- Job: the round pedestal wall of a bag palletizer. It carries the slewing ring's seat and encloses a coil of cables.
- Datum: top of the floor plate (800 mm square), z = 0, on the slew axis.
- Above: a seat ring, 580 outside and 400 bore, underside at z = 247.
- Outside: four 15 mm gussets at 45°, 135°, 225° and 315°. Inside: two stop plates that meet the wall between 24° and 29° either side of 0°.
- Load: 5 kN m of tilt from the arm, lift acceleration included, in any direction.
- It holds five M25 x 1.5 and four M20 x 1.5 cable sockets and one G1/4 air inlet, grouped on one side.
- A fitter must get a hand and M16 x 90 screws inside, from the side at 180°. The opening is closed in use.
- Dusty hall; 60 a year.

The wall has to join two flat rings and take threads, so I roll it from 10 mm S235 plate to 580 outside and 247 high, flush with the seat ring. The plate is rolled and seam-welded first, and the service opening is plasma-cut afterwards. Cut in the flat, it would leave only 117 of the 247 mm of height to bend there, and the wall would kink in the rolls.

Strength doesn't set the thickness: 5 kN m over π x 285² x 10 is only 2 MPa, and about 3 beside the service opening. The threads do. Ten millimetres gives an M25 x 1.5 socket more than six turns without a welded boss.

The sockets stand between 62° and 106°, 11° apart, which is 56 mm at the outside and leaves room for fingers round each plug. Power sockets sit at z = 175 with the encoder sockets below them at 110. The air inlet is at 119°, still short of the gusset.

The opening spans 34° at 180°, about 172 mm of arc, from z = 55 to 185. Four M5 holes outside its corners take a cover. All threads are cut after rolling, which would distort them.

The part in OpenSCAD (millimetres):

```openscad
// Drum. It stands on z = 0, the top of the floor plate; SEAT_TOP and the heights in INLETS and HATCH count from that plate's underside, BASE_T lower.

$fn = 96;
eps = 0.1;

BASE_T = 20;
DRUM_D = 580;
DRUM_T = 10;
MOTOR_AZIMUTHS = [62, 73, 84, 95];  // slew, lift, radial, wrist: each motor has a power socket above an encoder socket
// azimuth, z, thread
INLETS = [
    for (azimuth = MOTOR_AZIMUTHS) [azimuth, 195, 25],  // power
    for (azimuth = MOTOR_AZIMUTHS) [azimuth, 130, 20],  // encoder
    [106, 195, 25],      // control
    [119, 150, 13.157]   // air: G1/4
];
SEAT_TOP = 292;
SEAT_T = 25;
DRUM_H = SEAT_TOP - SEAT_T - BASE_T;
HATCH = [34, 75, 205];  // arc, bottom, top
HATCH_AZIMUTH = 180;
HATCH_SCREW_ARC = 39;

// A hole from the drum's outside toward its axis.
module wall_hole(azimuth, z, d) {
    rotate([0, 0, azimuth])
        translate([DRUM_D / 2 + eps, 0, z])
            rotate([0, -90, 0])
                cylinder(d = d, h = 2 * DRUM_T + eps);
}

// A part of a ring wall from the radius r outward, about the hatch's azimuth.
module shell_sector(r, t, arc, z0, z1) {
    rotate([0, 0, HATCH_AZIMUTH - arc / 2])
        rotate_extrude(angle = arc, $fn = 360)
            translate([r, z0])
                square([t, z1 - z0]);
}

module drum() {
    difference() {
        cylinder(d = DRUM_D, h = DRUM_H, $fn = 360);
        translate([0, 0, -eps])
            cylinder(r = DRUM_D / 2 - DRUM_T, h = DRUM_H + 2 * eps, $fn = 360);

        for (inlet = INLETS)
            wall_hole(inlet[0], inlet[1] - BASE_T, inlet[2]);

        shell_sector(DRUM_D / 2 - 2 * DRUM_T, 3 * DRUM_T, HATCH[0], HATCH[1] - BASE_T, HATCH[2] - BASE_T);

        // hatch screws
        for (side = [-1, 1], height = [HATCH[1], HATCH[2]])
            wall_hole(HATCH_AZIMUTH + side * HATCH_SCREW_ARC / 2, height - BASE_T, 5);
    }
}

drum();
```
